Joining the idle end of a trunnion cradle to its shaft is the task of this plate. The shaft has a 130 mm flange with eight M10 threads on a 110 mm circle, the first level with the axis; its face stands only 6 mm proud of the fixed housing behind. On the other side, a ledge 280 mm wide carries the cradle, from 135 to 171 mm below the axis. It is fastened by M12 screws at ±36 and ±108 mm across and 10 mm dowels at ±72, all 153 mm below the axis, with the screws put in from the housing's side. The plate carries about 2 kN of weight and 1,150 Nm of brake torque, and must swing within 250 mm radius. Coolant runs over it. Fifty are built each year.

The outline follows the two joints: a 280 circle round the shaft, run down as a 280 wide skirt to 171 below the axis. Its corners swing at 221. It is cut from 25 mm S355 plate and milled to 20 on both faces, which needs no tooling at this volume.

A recess 130 wide and 2 deep centres the plate on the flange. That leaves 4 to the housing, so no screw head may stand proud: the M12 heads are sunk 1 below the back.

The M10 heads are sunk 11 from the cradle's side. With the 2 recess behind, 7 of steel stays under each head. The brake torque puts 1,150 / (8 × 0.055) = 2.6 kN on each screw, carried by friction.

The two dowels are pressed 10 deep and set the ledge's place. There is a 12 hole at the centre and an M8 thread in each side of the rim.

CAD program (CadQuery, mm):

```python
"""Support adapter."""

import cadquery as cq

G18, G14, G38, G34 = 9.73, 13.16, 16.66, 26.44  # ISO 228 pipe threads
PITCH = {3: 0.5, 4: 0.7, 5: 0.8, 6: 1, 8: 1.25, 10: 1.5, 12: 1.75, 16: 2, 25: 1.5,
         G18: 0.907, G14: 1.337, G38: 1.337, G34: 1.814}
TAP_DRILL = {3: 2.5, 4: 3.3, 5: 4.2, 6: 5, 8: 6.8, 10: 8.5, 12: 10.2, 16: 14, 25: 23.5, G18: 8.8, G14: 11.8, G38: 15.25, G34: 24.5}
CLEARANCE = {3: 3.4, 4: 4.5, 5: 5.5, 6: 6.6, 8: 9, 10: 11, 12: 13.5, 16: 17.5}
COUNTERBORE = {4: 8, 5: 10, 6: 11, 8: 14, 10: 17.5, 12: 20, 16: 26}
HEAD_SINK = {d: d + 1 for d in COUNTERBORE}  # a cap screw's head lies 1 under the face
DOWEL_D = 10
DOWEL_GRIP = 10
SHAFT_FLANGE_D = 130
ADAPTER_T, ADAPTER_EDGE, ADAPTER_RECESS, SUPPORT_ADAPTER_D = 20, 1, 2, 280
CRADLE_T = 40
CRADLE_DROP = 95
LEDGE_H = 36
LEDGE_TOP = -CRADLE_DROP - CRADLE_T
LEDGE_DOWELS = [(x, LEDGE_TOP - LEDGE_H / 2) for x in (-72, 72)]
LEDGE_SCREWS = [(x, LEDGE_TOP - LEDGE_H / 2) for x in (-108, -36, 36, 108)]
SUPPORT_ADAPTER_SCREWS = (8, 110)  # count, bolt circle diameter
ADAPTER_CENTRE_HOLE = 12
SUPPORT_RIM_HOLES = (0, -20, ADAPTER_T / 2)


def tapped(body, face, origin, d, depth):
    """A blind thread, drilled three pitches deeper."""
    body = body.faces(face).workplane(origin=origin).hole(d, depth)
    return body.faces(face).workplane(origin=origin).hole(TAP_DRILL[d], depth + round(3 * PITCH[d]))


def adapter_blank(width):
    return (
        cq.Workplane("XY")
        .moveTo(-width / 2, LEDGE_TOP - LEDGE_H)
        .lineTo(width / 2, LEDGE_TOP - LEDGE_H)
        .lineTo(width / 2, 0)
        .threePointArc((0, width / 2), (-width / 2, 0))
        .close()
        .extrude(ADAPTER_T)
        .faces("<Z or >Z")
        .edges()
        .chamfer(ADAPTER_EDGE)
        .faces(">Z")
        .workplane(origin=(0, 0, 0))
        .pushPoints(LEDGE_SCREWS)
        .cboreHole(CLEARANCE[12], COUNTERBORE[12], HEAD_SINK[12])
        .copyWorkplane(cq.Workplane("XY"))
        .pushPoints(LEDGE_DOWELS)
        .circle(DOWEL_D / 2)
        .cutBlind(DOWEL_GRIP)
    )


screw_count, screw_circle = SUPPORT_ADAPTER_SCREWS
adapter = (
    adapter_blank(SUPPORT_ADAPTER_D)
    .faces("<Z")
    .workplane(origin=(0, 0, 0))
    .polarArray(screw_circle / 2, 0, 360, screw_count)
    .cboreHole(CLEARANCE[10], COUNTERBORE[10], HEAD_SINK[10])
    .faces(">Z")
    .workplane(origin=(0, 0, 0))
    .circle(SHAFT_FLANGE_D / 2)
    .cutBlind(-ADAPTER_RECESS)
    .faces(">Z")
    .workplane(origin=(0, 0, 0))
    .hole(ADAPTER_CENTRE_HOLE)
)
for face in ("<X", ">X"):
    adapter = tapped(adapter, face, SUPPORT_RIM_HOLES, 8, 14)

result = adapter
```
